Two hardened rods, 10 mm across, are the tracks of a roller carriage, and this part holds them on top of a beam 500 mm long. Taking the middle of the beam's top as datum, the rod centres lie 26.5 mm to each side and 12 mm up; the rollers reach in to 29 mm from the middle between heights of 5 and 19 mm; a belt clamp passes overhead at 22.5 mm; and the beam offers a slot 8.2 mm wide with M5 nuts lying 2 to 7 mm below its top, for screws 16 mm long with heads 5 mm high. Each roller presses its rod inward with up to about 300 N and up or down with about 110 N, the end blocks must seat on the beam alone, and 300 are needed a year.

The section is constant, so it is extruded in 6063-T6, sawn and drilled. At 56 mm wide it clears the rollers by 1 mm, and at 18.5 mm high it passes 4 mm under the belt clamp.

Each seat opens at the rail's side, 1.5 mm beyond the rod's centre, so the lips wrap more than half of the rod and hold it without screws. The seats are extruded 0.4 mm wider, with the top lips standing open. The rods slide in and the lips are rolled shut.

A trough 28 mm wide and 10 mm deep sinks the screw heads 5 mm below the top. Its floor lies 8.5 mm above the beam, so a 16 mm screw passes right through its nut. A tongue 7.6 mm wide centres the rail in the beam's slot. The length is 499 mm, so that the blocks never touch it.

CAD program (build123d, mm):

```python
"""Guide rail."""

from build123d import *

SLIDE_PLAY = 0.3  # a side, where a piece slides in an extruded slot
CLEAR = {4: 4.5, 5: 5.5}  # clearance holes, ISO 273
BEAM_L = 500
BEAM_H = 30
SLOT_W = 8.2
DIE_R = 0.5
RAIL_W, RAIL_H = 56, 18.5
RAIL_L = BEAM_L - 1  # sawn short, so that the blocks bear on the beam alone
TROUGH_W = 28
TROUGH_D = 10
TONGUE_H = 1.5  # locates the rail in the beam's top slot
RAIL_SCREW, RAIL_PITCH = 5, 100
RAIL_SCREWS = 5
ROD_D = 10
ROD_Y = 26.5
ROD_Z = 42
SEAT_OPEN, LIP_RISE, LIP_ROOT = 0.4, 0.6, 20  # as extruded, the seats are wider and the top lips stand open
RAIL_XS = [(k - (RAIL_SCREWS - 1) / 2) * RAIL_PITCH for k in range(RAIL_SCREWS)]


def mirrored(points):
    """An outline from its half at +x."""
    return points + [(-x, y) for x, y in reversed(points)]


def rail_section(rolled=True):
    """The rods slide into the open seats, and the lips are then rolled shut."""
    tongue, wider = SLOT_W / 2 - SLIDE_PLAY, 0 if rolled else SEAT_OPEN / 2
    lip = [(RAIL_W / 2, RAIL_H)] if rolled else [(RAIL_W / 2, RAIL_H + LIP_RISE), (LIP_ROOT, RAIL_H)]
    seat = Vector(ROD_Y, ROD_Z - BEAM_H) + wider * Vector(1, 1).normalized()
    with BuildSketch() as section:
        Polygon(*mirrored([(tongue, -TONGUE_H), (tongue, 0), (RAIL_W / 2, 0), *lip, (TROUGH_W / 2, RAIL_H), (TROUGH_W / 2, RAIL_H - TROUGH_D)]), align=None)
        fillet([v for v in section.vertices() if abs(v.X) > tongue + 0.1 or v.Y < -0.1], DIE_R)
        with Locations((-seat.X, seat.Y), (seat.X, seat.Y)):
            Circle(ROD_D / 2 + wider, mode=Mode.SUBTRACT)  # the lips wrap more than half of the rod
    return section.sketch


rolled = True

section = Plane.YZ * rail_section(rolled)
with BuildPart() as rail:
    extrude(section, amount=RAIL_L / 2, both=True)
    with Locations(*[(x, 0, RAIL_H) for x in RAIL_XS]):
        Hole(CLEAR[RAIL_SCREW] / 2)

result = rail.part
```
